Needed: 12,000 covers a year for the point where a servo motor's power lead leaves its housing.

Datum is the middle of the wire window, on the flat top, x toward the shaft end. Three phases rise there, at y = −2.1, 0 and 2.1. An earth screw stands at (7.2, 8.1), with a 6 mm washer and its head 3.5 mm up. All four wires are 1.3 mm thick and leave forward at y = 0, 5.7 mm up, through a 4.7 mm wire seal 3.5 mm long and a sleeve of 6.25 mm bore. A cable tie round them, 4.7 mm across its band, must stop inside.

M2 threads lie at (−0.3, 7) and (14.7, 7). Another lead, 8.5 mm thick, runs along y = −9.1, so nothing can be fixed on that side. The flat ends at x = −3.3 and y = 14.3; forward there is room to x = 25. Height limit: 20 mm.

A 1.5 mm gasket of soft rubber follows the cover's rim. Coolant outside, about 100 °C.

Both screws are on one side, so the hard part is pressing the far wall on its gasket. The rubber there pushes up and tries to tilt the cover about its screws. A hard heel at y = 13.1 to 14.3 rests on the housing beyond them and stops the tilt.

Two feet under the screws and the heel are all 1.2 mm high, which sets the 1.5 mm gasket to a 20 % squeeze. The far wall will get somewhat less as the cover bends, which needs a test.

For stiffness, the bay over the earth screw is 10 mm high, far more than the screw needs. Its walls act as webs between heel and main part. That part is 9.4 mm wide, to pass the other lead, and 12.4 mm high.

I mould it in PBT-GF30 V0 with 1.4 mm walls and 1° of draft. A slide forms the 6.2 mm nozzle. Its passage narrows inward from 3.9 to 3.8 mm, so the 4.7 mm cable tie stops on the wall.

The model, in CadQuery:

```python
"""Power outlet. Its screws stand between the tunnel and a hard heel, so that they press the tunnel's far wall on the gasket too. Stand-offs set the squeeze."""

import cadquery as cq
from math import radians, tan

MOULD_DRAFT = 1
M2_CLEAR = 2.4
POWER_Y = 4.5
Z_POWER_WINDOW = -34.7
POWER_SCREW_Y = 11.5
Z_POWER_SCREWS = (-35, -20)
EARTH_Y = 12.6
Z_EARTH = -27.5
OUTLET_WALL = 1.4
GASKET_ROOM = 1.2
NOZZLE_H = 5.7
NOZZLE_D, NOZZLE_BORE, NOZZLE_L, WIRE_SEAL_L = 6.2, 4.4, 4, 3.5
POWER_BACK, POWER_FRONT, POWER_W, POWER_H, POWER_R = -3.3, 18.7, 9.4, 12.4, 2
POWER_EAR_W, POWER_EAR_H, STAND_OFF_D = 5, 4.8, 4.2
EARTH_BAY_H, HEEL_L, HEEL_W, HEEL_Y = 10, 5, 1.2, 13.7  # the bay's walls are the webs that hold the tunnel down


def lean(height, angle):
    """What a wall of this height moves sideways at this draft."""
    return height * tan(radians(angle))


def drafted(sketch, z, height, angle):
    """A prism on a sketch laid at z, which narrows by the draft angle."""
    return cq.Workplane("XY", origin=(0, 0, z)).placeSketch(sketch).extrude(height, taper=angle)


def rounded_rectangle(x, y, width, height, radius):
    """A rectangle with round corners, centred on x, y."""
    return cq.Sketch().push([(x, y)]).rect(width, height).reset().vertices().fillet(radius).reset()


def nozzle_cone(x, y, r_back, r_tip, length):
    """A cone along the nozzle's axis, which ends at the nozzle's tip."""
    start = cq.Vector(x + NOZZLE_L - length, y, NOZZLE_H)
    return cq.Workplane(obj=cq.Solid.makeCone(r_back, r_tip, length, start, cq.Vector(1, 0, 0)))


def nozzle(x, y):
    """The spigot that a sleeve is pushed over."""
    spigot = nozzle_cone(x, y, NOZZLE_D / 2 + 0.02, NOZZLE_D / 2 - 0.06, NOZZLE_L + OUTLET_WALL)
    return spigot.faces(">X").edges().chamfer(0.2)


def nozzle_bore(x, y):
    """The seat of the wire seal, and the passage behind it."""
    r, depth = NOZZLE_BORE / 2, NOZZLE_L + OUTLET_WALL + 1
    seat = nozzle_cone(x, y, r - lean(WIRE_SEAL_L, MOULD_DRAFT), r, WIRE_SEAL_L)
    passage = nozzle_cone(x, y, r - 0.2 - lean(depth, MOULD_DRAFT), r - 0.2, depth)
    return seat.union(passage)


POWER_EAR_HOLES = [(z - Z_POWER_WINDOW, POWER_SCREW_Y - POWER_Y) for z in Z_POWER_SCREWS]
EARTH_AT = (Z_EARTH - Z_POWER_WINDOW, EARTH_Y - POWER_Y)


def power_tunnel_plan(inset=0):
    """The tall part of the power outlet, over the window and the wires."""
    return rounded_rectangle(
        (POWER_BACK + POWER_FRONT) / 2, 0, POWER_FRONT - POWER_BACK - 2 * inset, POWER_W - 2 * inset, POWER_R - inset
    )


def earth_bay_plan(inset=0):
    """The lower part of the power outlet, over the earth screw."""
    x, y = EARTH_AT
    r = POWER_W / 2 - inset
    return (
        cq.Sketch()
        .segment((x - r, y), (x - r, 0))
        .segment((x - r, 0), (x + r, 0))
        .segment((x + r, 0), (x + r, y))
        .arc((x + r, y), (x, y + r), (x - r, y))
        .assemble()
    )


def power_outlet_room():
    tunnel = drafted(power_tunnel_plan(OUTLET_WALL), GASKET_ROOM, POWER_H - GASKET_ROOM - OUTLET_WALL, MOULD_DRAFT)
    bay = drafted(earth_bay_plan(OUTLET_WALL), GASKET_ROOM, EARTH_BAY_H - GASKET_ROOM - OUTLET_WALL, MOULD_DRAFT)
    return tunnel.faces(">Z").edges().fillet(0.3).union(bay)


(first, y), (last, _) = POWER_EAR_HOLES
ear_depth = y + POWER_EAR_W / 2
ears = rounded_rectangle((first + last) / 2, ear_depth / 2, last - first + POWER_EAR_W, ear_depth, POWER_R)
foot = rounded_rectangle(EARTH_AT[0], (HEEL_Y + HEEL_W) / 2, POWER_W, HEEL_Y, POWER_R)

heel = cq.Workplane("XY").center(EARTH_AT[0], HEEL_Y).rect(HEEL_L, HEEL_W).extrude(GASKET_ROOM)
stand_offs = cq.Workplane("XY").pushPoints(POWER_EAR_HOLES).circle(STAND_OFF_D / 2).extrude(GASKET_ROOM)
screw_holes = cq.Workplane("XY").pushPoints(POWER_EAR_HOLES).circle(M2_CLEAR / 2).extrude(POWER_H)

outlet = (
    drafted(power_tunnel_plan(), GASKET_ROOM, POWER_H - GASKET_ROOM, MOULD_DRAFT)
    .faces(">Z")
    .edges()
    .fillet(0.9)
    .union(drafted(ears, GASKET_ROOM, POWER_EAR_H - GASKET_ROOM, MOULD_DRAFT))
    .union(drafted(foot, GASKET_ROOM, POWER_EAR_H - GASKET_ROOM, MOULD_DRAFT))
    .union(drafted(earth_bay_plan(), GASKET_ROOM, EARTH_BAY_H - GASKET_ROOM, MOULD_DRAFT))
    .union(heel)
    .union(stand_offs)
    .cut(screw_holes)
    .union(nozzle(POWER_FRONT, 0))
    .cut(power_outlet_room())
    .cut(nozzle_bore(POWER_FRONT, 0))
)

result = outlet
```
